- Leads engine oil or coolant from a hose inside a generator room to the outside, where a fitter drains it into a can.
- Datum: outer face of the wall, positive inward.
- Wall skin: aluminium, 0 to 2.5 mm. Insulation behind it, then a lining at 75 to 75.8 mm with a 70 mm hole.
- Hose: 19 mm bore, 29 mm outside, held by a worm clip; its end lies at 85 mm.
- Outside it is closed by a 1 1/2 in NPT plug, 17 mm deep in its thread, tightened with a long spanner.
- A panel flange stands 73.5 mm from the axis on one side.
- Warm oil, low pressure, rain outside; it must be tight in the skin.
- 120 a year.

One piece from plug to hose leaves no joint hidden in the insulation. I turn it from 65 mm 6061-T6 bar, which welds to the aluminium skin.

The head is 65 mm across and runs from 25 mm outside the wall to 15 mm inside. The plug's socket is 48 mm and 25 mm deep, more than the plug's 17, and leaves a wall of 8.5 mm to take the spanner. The socket ends level with the outer face, so solid metal stands behind the weld.

Next comes a 28 mm neck, which carries the drain through the insulation to 80 mm, just past the lining. From there a plain 19 mm tail runs 40 mm, to 120. The hose stops 5 mm short of the neck's shoulder and so has 35 mm of tail for its clip. A 14 mm bore goes right through and leaves the tail 2.5 mm of wall.

The part in CadQuery (millimetres):

```python
"""Drain outlet. Welded through the skin: a 1 1/2 in socket outside, a hose tail inside."""

import cadquery as cq

OUTLET_D = 65
OUTLET_STEPS = [(-25, OUTLET_D), (15, 28), (80, 19), (120, 14)]  # each step: start, diameter; the last is the bore
OUTLET_SOCKET = 48

(face, _), (tip, bore) = OUTLET_STEPS[0], OUTLET_STEPS[-1]
outlet = cq.Workplane("ZX", origin=(0, face, 0))
for (start, d), (end, _) in zip(OUTLET_STEPS, OUTLET_STEPS[1:]):
    outlet = outlet.circle(d / 2).extrude(end - start).faces(">Y").workplane()
outlet = outlet.hole(bore, tip - face)
outlet = outlet.faces("<Y").workplane().hole(OUTLET_SOCKET, -face)

result = outlet
```
